A small outdoor rover has two upright side plates that carry its four wheel arms. One piece must join them from below and at both ends.

Datum: middle of the plates' lower edges; x rearward, z up.

- Plates: 199.4 long, 96 high, 10 thick, at y 76 to 86 each side; their lower corners are cut off by 5 mm at 45°, clear of a bend.
- Their M4 threads, at y ±81: lower edges at x -80, 0, 80; both ends at z 17 and 55.
- At the rear, above z 65.8, each plate runs on past its end as a lug.
- Front wall, outside: a cowl on 2.9 mm screws at y ±68, z 33 and 78; a heat sink on M3 screws at y ±28.5, z 14, with its resistor inside.
- A cable grommet for a 20 mm hole at y 0, z 48.
- Load: the plates twist against each other about y with 55 N·m.
- Rain gets in from above; the rover tilts both ways.
- 40 a year.

Floor and two end walls make a U, so one sheet with two bends does the job: 3 mm 5052-H32, laser cut, folded and powder coated.

The twist of 55 N·m over walls 200 mm apart puts 275 N on each wall. Two M4 screws to each plate share it, about 140 N each.

The walls stand 200 mm apart inside. That leaves 0.3 mm at each end of a plate for bend error and coating, and the wall screws then draw the walls in. The inner bend radius is 3 mm.

The rear wall is cut away above z 65 and outside y ±75, where the lugs pass. The front wall has the holes for cowl, sink and grommet. Two 6 mm drains lie near the ends of the floor, at x ±84, so water leaves whether the nose or the tail is low.

CAD program (OpenSCAD, mm):

```openscad
// Chassis pan. z counts from the ground: the plates' lower edges, z = 0 in the brief, lie at z = 128 here.

$fn = 96;
eps = 0.01;

SHOULDER_Z = 175;
SEAT_Y = 100;  // PLATE_IN and PLATE_OUT, a plate's two faces, count from here, outward positive
CLEAR_3 = 3.4;
CLEAR_4 = 4.5;
PLATE_X = 100;
PLATE_LOW = -47;
PLATE_HIGH = 49;
PLATE_IN = -24;
PLATE_OUT = -14;
PLATE_Y = SEAT_Y + (PLATE_IN + PLATE_OUT) / 2;
CHASSIS_Y = SEAT_Y + PLATE_OUT;
FLOOR_Z = SHOULDER_Z + PLATE_LOW;
TOP_Z = SHOULDER_Z + PLATE_HIGH;
PAN_T = 3;
PAN_R = 3;
PAN_NOTCH_Y = 75;
PAN_NOTCH_Z = 193;
PAN_DRAIN_X = 84;
PAN_DRAIN_D = 6;
FLOOR_SCREWS_X = [-80, 0, 80];
WALL_SCREWS_Z = [145, 183];
SINK_Z = 142;
SINK_SCREW_Y = 28.5;
COWL_SCREWS = [for (y = [-68, 68], z = [161, 206]) [y, z]];
SIDES = [-1, 1];
RESISTOR_LEAD_Z = 176;
RESISTOR_LEAD_D = 20;

// U-shaped outline with rounded lower corners, x across and y up
module section(grow, over = 0) {
    hull() {
        for (side = SIDES)
            translate([side * (PLATE_X - PAN_R), FLOOR_Z + PAN_R])
                circle(r = PAN_R + grow);
        translate([-(PLATE_X + grow), TOP_Z - 1])
            square([2 * (PLATE_X + grow), 1 + over]);
    }
}

// Plain hole through the floor
module floor_hole(x, y, d) {
    translate([x, y, FLOOR_Z - PAN_T - eps])
        cylinder(d = d, h = PAN_T + 2 * eps);
}

// Plain hole through the end wall on the side "way"
module wall_hole(way, y, z, d) {
    translate([way * (PLATE_X - eps), y, z])
        rotate([0, way * 90, 0])
            cylinder(d = d, h = PAN_T + 2 * eps);
}

module pan() {
    difference() {
        rotate([90, 0, 0])
            linear_extrude(height = 2 * CHASSIS_Y, center = true)
                section(PAN_T);
        rotate([90, 0, 0])
            linear_extrude(height = 2 * (CHASSIS_Y + eps), center = true)
                section(0, eps);

        // room for the lugs
        for (side = SIDES)
            translate([PLATE_X - 2 * PAN_T, side * (PAN_NOTCH_Y + 10) - 10, PAN_NOTCH_Z])
                cube([4 * PAN_T, 20, 50]);

        // floor screws and wall screws
        for (side = SIDES) {
            for (x = FLOOR_SCREWS_X)
                floor_hole(x, side * PLATE_Y, CLEAR_4);
            for (way = SIDES, z = WALL_SCREWS_Z)
                wall_hole(way, side * PLATE_Y, z, CLEAR_4);
        }

        // cowl screws and sink screws
        for (p = COWL_SCREWS)
            wall_hole(-1, p[0], p[1], CLEAR_3);
        for (side = SIDES)
            wall_hole(-1, side * SINK_SCREW_Y, SINK_Z, CLEAR_3);

        // resistor lead
        wall_hole(-1, 0, RESISTOR_LEAD_Z, RESISTOR_LEAD_D);

        // pan drains
        for (way = SIDES)
            floor_hole(way * PAN_DRAIN_X, 0, PAN_DRAIN_D);
    }
}

pan();
```
